The right-hand pole of a three-pole SF6 circuit breaker shares its gas with a common block that holds the density gauge, and this line links the two inside the beam. Both ends enter 15 mm deep sockets of compression fittings for 10 mm pipe, which face the beam's rear wall at one height, with their stops 2610 mm apart in one plane. Measured rearward from that plane, another 10 mm pipe runs at 50 mm at the same height over part of the way, and the wall stands at 101 mm; clips on brackets from the wall can hold the line every 500 mm. It carries gas at 0.6 MPa, at most 1.1 MPa, from -20 to +40 °C, and must not leak. One per breaker makes 300 a year.

Each joint is a place to leak, so the line is one piece of soft copper tube, bent twice, with fittings only at its ends. Tube of 10 × 1.5 mm is ample for the pressure: 1.1 × 7/(2 × 1.5) = 2.6 MPa in the wall.

The long run lies 73 mm behind the sockets' stops. There it passes the other pipe with 13 mm between them and leaves 23 mm to the wall for the clips' brackets.

Both bends have a radius of 25 mm, two and a half times the diameter. Before each bend 48 mm stay straight: 15 mm sit in the socket, and the other 33 mm let the fitting's nut slide back.

Copper grows more than the steel beam, by about 5 × 10⁻⁶ × 60 × 2610 = 0.8 mm over the temperature range. The short bent ends give way to that, where a straight pipe would push on its fittings.

The part in FreeCAD (millimetres):

```python
"""Right gas pipe."""

import math

import FreeCAD as App
import Part
from FreeCAD import Vector

POLE_PITCH = 1700
POLE_XS = (-POLE_PITCH, 0, POLE_PITCH)
GAUGE_AT = (-1005, 1526)
GAS_PORT_X = -45
GAS_FACE_Y = 65
UNION_LENGTH, UNION_SOCKET, PIPE_D, PIPE_WALL, PIPE_BEND = 45, 15, 10, 1.5, 25
BLOCK_PORTS = (-50, 90, 50)  # for the left, middle and right pole, from the density gauge's axis
PIPE_YS, PIPE_END_Y = (145, 145, 168), GAS_FACE_Y + UNION_LENGTH - UNION_SOCKET


def pipe_run(pole):
    """How far a pole's pipe runs along the beam, and how far it stands back."""
    return GAUGE_AT[0] + BLOCK_PORTS[pole] - POLE_XS[pole] - GAS_PORT_X, PIPE_YS[pole] - PIPE_END_Y


pole = 2

span, out = pipe_run(pole)
bend_x = math.copysign(PIPE_BEND, span)
bend_y = out - PIPE_BEND
mid = 1 - math.sqrt(0.5)  # from the tangent line to the middle of a bend, in bend radii

start = Vector(0, 0, 0)
a = Vector(0, bend_y, 0)
a_mid = Vector(bend_x * mid, out - PIPE_BEND * mid, 0)
b = Vector(bend_x, out, 0)
c = Vector(span - bend_x, out, 0)
c_mid = Vector(span - bend_x * mid, out - PIPE_BEND * mid, 0)
d = Vector(span, bend_y, 0)
end = Vector(span, 0, 0)

path = Part.Wire([
    Part.LineSegment(start, a).toShape(),
    Part.Arc(a, a_mid, b).toShape(),
    Part.LineSegment(b, c).toShape(),
    Part.Arc(c, c_mid, d).toShape(),
    Part.LineSegment(d, end).toShape(),
])


def rod(radius):
    """A solid round bar along the pipe's path."""
    profile = Part.Wire([Part.Circle(start, Vector(0, 1, 0), radius).toShape()])
    return path.makePipeShell([profile], True, False)


pipe = rod(PIPE_D / 2).cut(rod(PIPE_D / 2 - PIPE_WALL))

result = pipe
Part.show(result)
```
